When a manipulator's gripper points straight down, this part stops the yoke that carries it, so that pushing a casting doesn't load the pitch cylinders. It spans the wrist's side plates, 394 mm apart. In the plane of the yoke's web, centred 95 mm below the pitch axis, the web's 20 mm thick rear edge comes to rest 25 mm ahead of that axis. The web is 354 mm wide and is backed by ribs at 92 to 107 mm from the middle, which stand on its top face and overhang its rear edge by 5 mm. Outside it are the yoke's cheeks, from 177 mm outward, which reach 6 mm behind the axis. Push, weight and stalled cylinders together turn the yoke against the stop with 9 kNm. Twelve a year.

The yoke presses with 9 kNm / 0.095 m = 95 kN. I let it meet the edge of a plate that lies in the web's own plane, so the force runs along both plates and bends neither out of plane. A 20 mm S355 plate, laser-cut, matches the web. It is welded in 1 mm lower than the web, so that the ribs' overhang clears the tongues, and 19 mm of the two edges meet.

Two tongues take the load, from 85 to 166 mm on each side, where the ribs back the web. Each carries about 47 kN on some 81 × 19 mm, or 31 MPa.

Outside the tongues the front edge steps back to 30 mm behind the axis, which clears the yoke's cheeks. From there to 125 mm behind, the plate meets the sides over 95 mm. With the tongue's middle 71 mm from the side, bending there is 47 kN × 71 mm / 30,100 mm³ = 111 MPa. Between the tongues the edge lies level with the axis, and the inner corners are rounded.

The model, in FreeCAD:

```python
"""Pitch stop. With the fingers down the yoke's web lies against its two tongues, so that a push on the fingers passes the cylinders by."""

import math
import FreeCAD as App
import Part
from FreeCAD import Vector

WRIST_HALF = 197
PITCH_STOP, PITCH_STOP_TONGUE = (-125, -30), (85, 166)  # its seams, from the pitch axis, and each tongue's edges, from the middle
YOKE_T = 20
YOKE_WEB_X = (25, 112)


def outline(*corners):
    """A counter-clockwise polygon; a corner (x, y, r) is rounded."""
    points = [Vector(x, y, 0) for x, y, *r in corners]
    arcs, ends = [], []
    for k, here in enumerate(points):
        if len(corners[k]) == 2:
            arcs.append(None)
            ends.append((here, here))
            continue
        r = corners[k][2]
        before = (points[k - 1] - here).normalize()
        after = (points[(k + 1) % len(points)] - here).normalize()
        half_angle = before.getAngle(after) / 2
        start = here + before * (r / math.tan(half_angle))
        end = here + after * (r / math.tan(half_angle))
        middle = here + (before + after).normalize() * (r / math.sin(half_angle) - r)
        arcs.append(Part.Arc(start, middle, end).toShape())
        ends.append((start, end))

    edges = []
    for k, arc in enumerate(arcs):
        if arc:
            edges.append(arc)
        edges.append(Part.LineSegment(ends[k][1], ends[(k + 1) % len(ends)][0]).toShape())
    return Part.Face(Part.Wire(edges))


(back, front), (inner, outer), face = PITCH_STOP, PITCH_STOP_TONGUE, YOKE_WEB_X[0]
half = [(back, -WRIST_HALF), (front, -WRIST_HALF), (front, -outer, 10), (face, -outer), (face, -inner), (0, face - inner, 20)]
part = outline(*half, *[(x, -y, *r) for x, y, *r in half[::-1]]).extrude(Vector(0, 0, YOKE_T))

result = part
Part.show(result)
```
